A handwheel's shaft runs in a flanged housing that sits in a slot in a 12 mm plate. Sliding the housing tensions a chain, and the fitter can only reach the screws from behind the plate. Your part goes on the front of the housing. It keeps the bearing in and gives those screws something to pull on.

Datum: the shaft's axis, on the housing's front face. The flange is 120 mm across and 8 mm thick, with clearance holes for three M8 screws at 50 mm radius, at 0, 110 and −110°. The bearing is a 6004, 42 mm outside, flush with the face; its inner ring turns with the 20 mm shaft. The chain runs 15 mm in front of the face. Someone may pull the 250 mm handwheel with 600 N. The screws are 30 mm long under the head, with 1.6 mm washers. 20 a year.

This cap is also the nut. Three tapped M8 holes let the fitter slacken, slide and tighten the housing from behind with one key, and no loose nut can drop into the chain.

I cut it by laser from 8 mm S235 and zinc-plate it. The thickness comes from the screws: washer, plate and flange take 21.6 mm of their 30 mm, so the thread is engaged over the cap's full 8 mm, one diameter. A pull of 600 N at the handwheel's rim, 125 mm from the axis, tips the housing about the far edge of its flange. Even if the nearest screw held alone, it would carry 600 × 185 / 110, about 1,000 N, which is little for an M8. The front face stays 7 mm behind the chain.

The centre hole is 35 mm. It covers 3.5 mm of the bearing's outer ring all round and stays clear of the inner ring, so nothing rubs.

Outside it is 120 mm, like the flange, which leaves 6 mm of metal beyond each thread and spreads the clamping force over the whole flange. The disc is flat on both sides, with no step to machine.

The model, in FreeCAD:

```python
"""Bearing cap."""

import FreeCAD as App
import Part
from FreeCAD import Vector
from math import cos, radians, sin

WHEEL_FLANGE = (120, 8)
WHEEL_SCREW_R = 50
WHEEL_SCREW_ANGLES = (0, 110, -110)
CAP_T = 8


def polar(r, angle):
    return r * cos(radians(angle)), r * sin(radians(angle))


def wheel_screws():
    return [polar(WHEEL_SCREW_R, a) for a in WHEEL_SCREW_ANGLES]


cap = Part.makeCylinder(WHEEL_FLANGE[0] / 2, CAP_T)
cap = cap.cut(Part.makeCylinder(35 / 2, CAP_T))
for x, y in wheel_screws():
    cap = cap.cut(Part.makeCylinder(8 / 2, CAP_T, Vector(x, y, 0)))

result = cap
Part.show(result)
```
